Design the bush that holds a jewelled bearing screw in a thin steel arm. It also clamps a small flat part to the arm, and its outer face is seen as the eye of an insect figure, so it should look plain and round.

- Arm: 1 mm steel, tapped M3.5 x 0.35. The bush may not project from its inner face, since a hairspring turns 1 mm behind it.
- Clamped part: 0.8 mm thick, with a 3.7 mm hole, lying on the arm's outer face. It must be centred, and must not shift when touched.
- Bearing screw: M2 x 0.25, 2.8 mm long, on the same axis as the arm's thread. The coil it guides has only 0.5 mm clearance.
- At some positions a live metal tag comes to 3.5 mm from the axis; keep at least 0.5 mm from it.

Indoor use, 800 a year.

Two threads on one axis call for a turned part with both cut in a single chucking. I use C360 brass.

The head is 5.6 mm in diameter and 0.5 mm thick, which leaves 0.7 mm to the live tag. The shank is 1.8 mm long: 0.8 mm through the clamped part and 1 mm in the arm, ending flush inside. Under the head a plain land, 3.5 mm in diameter and 0.4 mm long, centres the 3.7 mm hole. A relief of 3 mm diameter follows, so the thread can run out and the head pull down fully.

Slots or flats would spoil the eye, so the seat is driven by a stud in its own M2 bore. At 0.04 N m it clamps with roughly 40 / (0.2 x 3.5) = 57 N. The relief, with 0.5 mm of wall round the bore, sees about 15 MPa from that. A 2.4 mm countersink leads the bearing screw in.

The model, in FreeCAD:

```python
"""Pivot seat. The face under its head is z = 0."""

import FreeCAD as App
import Part
from FreeCAD import Vector

FRAME_T = 1
SEAT_D, SEAT_HEAD = 5.6, 0.5
SEAT_THREAD = 3.5
SEAT_SINK_D = 2.4
RELIEF_D, RELIEF_W, SEAT_LAND = 3, 0.5, 0.4  # the land centres the clamped part
SCREW_D = 2
EDGE = 0.15
CLAMPED_T = 0.8
SEAT_SHANK = CLAMPED_T + FRAME_T

head = Part.makeCylinder(SEAT_D / 2, SEAT_HEAD)
shank = Part.makeCylinder(SEAT_THREAD / 2, SEAT_SHANK, Vector(0, 0, -SEAT_SHANK))
end = [e for e in shank.Edges if abs(e.CenterOfMass.z + SEAT_SHANK) < 1e-6]
shank = shank.makeChamfer(EDGE, end)
seat = head.fuse(shank).removeSplitter()

relief_base = Vector(0, 0, -SEAT_LAND - RELIEF_W)
relief = Part.makeCylinder(SEAT_D / 2, RELIEF_W, relief_base).cut(
    Part.makeCylinder(RELIEF_D / 2, RELIEF_W, relief_base)
)
seat = seat.cut(relief)

hole = Part.makeCylinder(SCREW_D / 2, SEAT_SHANK + SEAT_HEAD + 2, Vector(0, 0, -SEAT_SHANK - 1))
# 90 degree countersink: as deep as its radius
sink = Part.makeCone(SEAT_SINK_D / 2, 0, SEAT_SINK_D / 2, Vector(0, 0, SEAT_HEAD), Vector(0, 0, -1))
seat = seat.cut(hole).cut(sink)

result = seat
Part.show(result)
```
